- A distribution box with its plugs sits on top of each walking unit of an outdoor washing robot. This part keeps rain, spray and knocks off it.
- Datum: centre of four post tops, which lie in one plane. x runs across, y to the rear, z up.
- Posts: tapped M5, at x = ±85, y = ±192.5.
- The box is 80 wide and 120 long, centred at y = −7.5. Its top is at z = −44.
- Cables leave the box to both sides, then run to the front and rear at about z = −35. They must stay free.
- Two 10 mm motor cables lie on top at x = ±150 and cross the rear edge. An air hose crosses it too. Hands reach in for service.
- Room: a steering plate ends at y = −229, a beam begins at y = 231. Below, sensors at x = −130 and x = 290 reach up to z = −64.
- 20 a year.

Cables leave to the front and rear, so I close only the top and both sides: a U of 0.8 mm 5052 sheet, cut by laser, rounded at its edges, folded twice and powder coated. It carries nothing but a few cables, and the folded sides stiffen it.

It is 460 mm wide, which covers the plugs and the bends of their cables, all but one: a sensor's cable runs out under the +x side and bends at x = 290. The sides are 50 mm high and reach past the top of the box. The sheet is 435 mm long. With its hems it stays 10 mm or more from the steering plate and the beam.

Bare 0.8 mm edges would cut cables and fingers. Both lower edges and both end edges of the top are therefore folded back inward as open hems, 3.2 mm thick in all. The end hems stop 6 mm short of each side, clear of the 3 mm bends. The upright ends of the sides, 50 mm high, and these last 6 mm of the top have no hem, and straight from the laser they could cut a hand that reaches in. Before the sheet is folded and coated, all its cut edges are therefore rounded to a radius of 0.3 mm on both faces. The program leaves this rounding off. Four 5.5 mm holes take the M5 screws.

The part in build123d (millimetres):

```python
"""Unit cover. Its y is the robot's z, and its z runs forward. The brief's datum lies at (0, 0, -1097.5)."""

from collections import namedtuple
from build123d import *

SKIN_T = 0.8
HEM_R, HEM_L = SKIN_T, 6  # open hems, turned inward, where a hand or a cable meets the edge of a unit's cover
PITCHES = {3: 0.5, 4: 0.7, 5: 0.8, 6: 1, 8: 1.25, 10: 1.5, 12: 1.75, 16: 2}  # ISO 261 coarse
HOOD_R = 3
LOOP_X = 210
TRACK_R = 125
COVER_W = 460
COVER_H = 50
COVER_FROM = 880
COVER_TO = 1315
COVER_POSTS = (905, 1290)
UP = (Align.CENTER, Align.CENTER, Align.MIN)
X, Y, Z = Vector(1, 0, 0), Vector(0, 1, 0), Vector(0, 0, 1)
Bore = namedtuple("Bore", "at along d depth kind", defaults=("plain",))  # plain, pointed (blind), reamed, dowel (reamed, blind), tapped, fine (tapped), blind (tapped)
Hem = namedtuple("Hem", "at out inward length")  # the middle of an edge on the outer face, the way out of the sheet, and the side that it folds to


def frame(at, z=Z, x=None):
    """A place at a point, with its z and x axes."""
    z = Vector(z).normalized()
    x = Vector(x) if x is not None else (Y if abs(z.X) > 0.9 else X)
    return Location(Plane(origin=at, z_dir=z, x_dir=x - z * x.dot(z)))


def fold_section(points, t, r):
    """The section of a folded sheet. The points follow its outer face, and every bend turns left."""
    outer = [Vector(p) for p in points]
    normals = [Z.cross(b - a).normalized() for a, b in zip(outer, outer[1:])]
    inner = [p + (m + n) * (t / (1 + m.dot(n))) for p, m, n in zip(outer, normals[:1] + normals, normals + normals[-1:])]
    with BuildSketch() as section:
        with BuildLine():
            FilletPolyline(*outer, radius=r + t)
            FilletPolyline(*inner, radius=r)
            Line(outer[0], inner[0])
            Line(outer[-1], inner[-1])
        make_face()
    return section.sketch


def end_hems(points, length, z=0):
    """The hems at both free edges of a folded section."""
    first, last = ((Vector(b) - Vector(a)).normalized() for a, b in (points[:2], points[-2:]))
    return [Hem(Vector(*points[0], z), -first, Z.cross(first), length), Hem(Vector(*points[-1], z), last, Z.cross(last), length)]


def hem(edges):
    """Folds thin sheet back on itself."""
    for edge in edges:
        with BuildSketch() as section:
            with Locations((0, SKIN_T + HEM_R)):
                Circle(SKIN_T + HEM_R)
                Circle(HEM_R, mode=Mode.SUBTRACT)
                Rectangle(HEM_L, HEM_L, align=(Align.MAX, Align.CENTER), mode=Mode.SUBTRACT)
            with Locations((0, SKIN_T + 2 * HEM_R)):
                Rectangle(HEM_L, SKIN_T, align=(Align.MAX, Align.MIN))
        extrude(Plane(edge.at, x_dir=edge.out, z_dir=edge.out.cross(edge.inward)) * section.sketch, amount=edge.length / 2, both=True)


def drill(holes):
    for h in holes:
        with Locations(frame(h.at, h.along)):
            Cylinder(h.d / 2, h.depth, align=UP, mode=Mode.SUBTRACT)
            if h.kind == "blind":  # the tap drill goes three pitches deeper
                Cylinder((h.d - PITCHES[h.d]) / 2, h.depth + 3 * PITCHES[h.d], align=UP, mode=Mode.SUBTRACT)
            if h.kind in ("pointed", "dowel"):  # the drill's point of 118 degrees
                with Locations((0, 0, h.depth)):
                    Cone(h.d / 2, 0, 0.3 * h.d, align=UP, mode=Mode.SUBTRACT)


COVER_FOLD = [(COVER_W / 2, SKIN_T - COVER_H), (COVER_W / 2, SKIN_T), (-COVER_W / 2, SKIN_T), (-COVER_W / 2, SKIN_T - COVER_H)]
COVER_HEMS = end_hems(COVER_FOLD, COVER_TO - COVER_FROM, -(COVER_FROM + COVER_TO) / 2) + [
    Hem(Vector(0, SKIN_T, -y), Z * s, -Y, COVER_W - 2 * HEM_L) for y, s in ((COVER_FROM, 1), (COVER_TO, -1))]  # the motors' cables and the air hose pass over the rear one, at COVER_TO
COVER_SCREWS = [(s * (LOOP_X - TRACK_R), y) for s in (-1, 1) for y in COVER_POSTS]

with BuildPart() as cover:  # all cut edges are rounded to 0.3 on both faces before folding; that is left off
    extrude(Pos(0, 0, -COVER_TO) * fold_section(COVER_FOLD, SKIN_T, HOOD_R), amount=COVER_TO - COVER_FROM, dir=Z)
    hem(COVER_HEMS)
    drill([Bore((x, SKIN_T, -y), -Y, 5.5, SKIN_T) for x, y in COVER_SCREWS])

result = cover.part
```
